A picking robot nods and turns its head with two small actuators set square to each other. This part links them. Datum: the head's turning axis, at that actuator's lower face; x left, y rearward, z up.

- Turning actuator: 66 mm across, hanging from this part. Top face at z = 53, with four M3 threads on a 54 mm circle, at 45 degrees to x and y, and a 16 mm spigot 2 mm high. It can push with 19 N m at its peak.
- Nodding actuator: 66 mm across and 53 mm long, output face at x = 41.5, looking toward +x, axis at y = 139, z = −8. Four M4 threads on a 30 mm circle, at 45 degrees to y and z, with a 16 mm spigot. It can push with 19 N m at its peak.
- Head: its shell turns 45 degrees each way under this part. Facing ahead, its top, at z = 38 to 41, ends at y = 8; behind that the shell stays below z = 5.
- Load: a 1 kg head, 140 mm ahead of the nodding axis, times three for jolts: about 4 N m.
- In view, outdoors.
- 20 a year.

The two faces lie square to each other and well apart, with an actuator in the way. Milling that from solid would waste most of the block, while powder printing makes the crooked path in one piece. PA12 is strong enough for 4 N m, and is painted.

A 72 mm disc, 10 mm thick, caps the turning actuator. Its M3 heads are sunk by half the thickness. From there a 48 mm wide strap comes down behind the actuator, 3 mm clear of its case, and thickens into a sloping web where it bends most. A short beam leads sideways to a 10 mm cheek on the nodding actuator's face.

With the head turned 45 degrees, square front edges on the strap would come within 0.5 mm of its shell, which two painted prints can use up. These two edges therefore have 3 mm chamfers, which leave 2.6 mm.

That beam is the slimmest section, about 14 by 16 mm. Twisted by 4 N m it sees some 6 MPa, a small part of the nylon's strength. But if the head catches on a branch, the nodding actuator can twist it with 19 N m: some 28 MPa, about all that printed PA12 bears in shear. The beam can break then, so the designer of the neck's drives is asked to limit that actuator's driver to 8 N m, which brings 12 MPa. The turning actuator can do worse. If a branch stops the face 70 mm ahead of the turning axis, 19 N m press on it with 270 N; the beam, 160 mm behind the branch, is bent with 43 N m: some 83 MPa, where printed PA12 breaks at about 48. The same designer is asked to limit that driver to 3 N m, which brings 13 MPa; the head's weight lies on the turning axis, so turning it takes far less. Both faces have 16.2 mm bores for the spigots.

CAD program (CadQuery, mm):

```python
"""Neck yoke. From the pitch actuator's output up and forward over the yaw actuator; its origin is the head's."""

import math
import cadquery as cq

CLEAR = {3: 3.4, 4: 4.5, 5: 5.5, 6: 6.6, 8: 9.0, 10: 11.0}
CAP_HEAD = {3: 5.5, 4: 7.0, 5: 8.5, 6: 10.0, 8: 13.0}
TORSO = (0, 215, 795)
CHANNEL_W = 160
CHANNEL_T = 6
CHANNEL_Y = CHANNEL_W / 2 + CHANNEL_T
NECK_X, NECK_Z = 15, -10  # middle of the pitch actuator, on the torso's front flange
HEAD = (0, -58, 793)  # where the head hangs on its yaw actuator
YOKE_T, YOKE_W = 10, 48
BRACKET_AXIS = 48

# Small actuator
SMALL_D, SMALL_LENGTH = 66, 53
SMALL_CASE_CIRCLE, SMALL_CASE_SCREW, SMALL_CASE_TURN = 54, 3, 45
SMALL_OUTPUT_CIRCLE, SMALL_PILOT = 30, 16


def polar(r, degrees):
    return r * math.cos(math.radians(degrees)), r * math.sin(math.radians(degrees))


def headings(circles):
    """The directions, in degrees, in which a band that runs anticlockwise round circles (x, y, r) leaves each of them."""
    pairs = zip(circles, circles[1:] + circles[:1])
    return [math.degrees(math.atan2(b[1] - a[1], b[0] - a[0]) + math.asin((a[2] - b[2]) / math.dist(a[:2], b[:2]))) for a, b in pairs]


def wrap(plane, *circles):
    """The closed outline of that band, drawn on a workplane."""
    ways = headings(circles)
    for k, (x, y, r) in enumerate(circles):
        turn = (ways[k] - ways[k - 1]) % 360
        start, middle, end = [
            (x + dx, y + dy) for dx, dy in (polar(r, ways[k - 1] + f * turn - 90) for f in (0, 0.5, 1))
        ]
        plane = plane.lineTo(*start) if k else plane.moveTo(*start)
        plane = plane.threePointArc(middle, end)
    return plane.close()


NECK = cq.Vector(*TORSO) + cq.Vector(NECK_X + SMALL_LENGTH / 2, -CHANNEL_Y - BRACKET_AXIS, NECK_Z)  # the pitch actuator's output face

hub, top = NECK - cq.Vector(*HEAD), SMALL_LENGTH
crown = top + YOKE_T

yoke = (
    cq.Workplane("XY", origin=(0, 0, top))
    .circle((SMALL_D + 6) / 2)
    .extrude(YOKE_T)
    .faces(">Z")
    .edges()
    .chamfer(2)
)

strap = (
    cq.Workplane("YZ")
    .polyline([(24, crown), (24, top), (36, top), (36, 10), (98, 10), (98, 22), (46, crown)])
    .close()
    .extrude(YOKE_W / 2, both=True)
    .edges(cq.selectors.NearestToPointSelector((0, 98, 22)))
    .fillet(4)
    .edges(cq.selectors.NearestToPointSelector((0, 46, crown)))
    .fillet(8)
)
yoke = yoke.union(strap)

for side in (1, -1):  # 3 mm chamfers on the strap's front edges clear the turned head
    corner = (
        cq.Workplane("XY")
        .polyline([(side * (YOKE_W / 2 + x), y) for x, y in ((-4, 35), (1, 35), (1, 40))])
        .close()
        .extrude(top)
    )
    yoke = yoke.cut(corner)

rib = (
    cq.Workplane("YZ", origin=(YOKE_W / 2, 0, 0))
    .polyline([(84, 10), (98, 10), (98, 22), (84, 30)])
    .close()
    .extrude(hub.x + YOKE_T - YOKE_W / 2)
)
arm = wrap(
    cq.Workplane("YZ", origin=(hub.x, 0, 0)), (hub.y, hub.z, 24), (86, 21.5, 2), (88, -12, 4)
).extrude(YOKE_T)
yoke = yoke.union(rib).union(arm)

yoke = (
    yoke.faces(">Z")
    .workplane(origin=(0, 0, crown))
    .hole(SMALL_PILOT + 0.2, YOKE_T)
    .faces(">Z")
    .workplane(origin=(0, 0, crown))
    .polarArray(SMALL_CASE_CIRCLE / 2, SMALL_CASE_TURN, 360, 4)
    .cboreHole(CLEAR[SMALL_CASE_SCREW], CAP_HEAD[SMALL_CASE_SCREW] + 1, YOKE_T / 2, YOKE_T)
    .faces(">X")
    .workplane(origin=hub.toTuple())
    .hole(SMALL_PILOT + 0.2, YOKE_T)
    .faces(">X")
    .workplane(origin=hub.toTuple())
    .polarArray(SMALL_OUTPUT_CIRCLE / 2, 45, 360, 4)
    .hole(CLEAR[4], YOKE_T)
)

result = yoke
```
